Liquid running down the cap of a disinfection robot must not enter above its back door. Design the seal for that gap.

Take the door's top outer edge as datum, x into the robot and z up. The door is 2 mm sheet, 253.4 mm wide, with a straight top. Its screw holes let it sit up to 0.75 mm higher or lower. The cap's underside lies at z = 2, and its rear wall occupies x = 5 to 8. The door is taken off straight to the rear for service, so the seal must travel with it and slide out from under the cap. Nothing may stand more than 3 mm behind the door.

There is no load beyond the closing contact. The seal is sprayed and wiped with disinfectant every day, at 10 to 40 °C. One per robot, 20 a year.

The gap is straight and the same all along, so a constant section cut to 253.4 mm does the job. EPDM stands water-based disinfectants and stays flexible.

The section is an angle. One leg, 1.2 mm thick, hangs 8 mm down the outside of the door and gives a face for glue. The other reaches 10 mm inward, 2 mm past the cap's wall. It is 2.3 mm high in a 2 mm gap, so the cap bends it down by 0.3 mm. That keeps contact without making the door hard to pull off, provided that the door is held at the 2 mm gap, within 0.25 mm, while its screws are tightened: the outer leg then ends 10 mm below the cap's underside. Left to hang 0.75 mm low, the door would leave a gap of 0.45 mm. Pushed up 0.75 mm, it would have the inner leg bent by 1.05 mm, so far that the slope on its top would fall toward the cap and hold liquid there.

The top slopes from 1 mm at the outside up to 2.3 mm at the cap's wall, level with the inner leg. Drips that fall clear of the wall land on the slope and run outward, and so does liquid that runs down the wall. The cap bends the slope's upper end down to 2 mm, or to 1.75 mm with the door 0.25 mm high; over the door's inner face the slope is 1.67 mm high, so it still falls outward. A ridge of 3 mm just behind the cap would stand 1 mm above the cap's underside, and liquid from the wall would stand up to 1 mm deep behind it, against the contact under the cap.

The model, in OpenSCAD:

```openscad
// Door seal. Closes the gap between back panel and cap, and sheds liquid outward.
//
// The section's x and y are the brief's x and z; the length runs along z, from one end of the door.

$fn = 96;

WALL = 3;
BACK_X = -193;
SIDE_Y = 130;
CAP_BACK = -188;

BACK_HALF = SIDE_Y - WALL - 0.3;
DOOR_SEAL_SECTION = [[0, 0], [0, -8], [-1.2, -8], [-1.2, 1], [CAP_BACK - BACK_X, 2.3], [10, 2.3], [10, 0]];  // the slope ends at the cap's wall, with no ridge to hold liquid

linear_extrude(2 * BACK_HALF)
    polygon(DOOR_SEAL_SECTION);
```
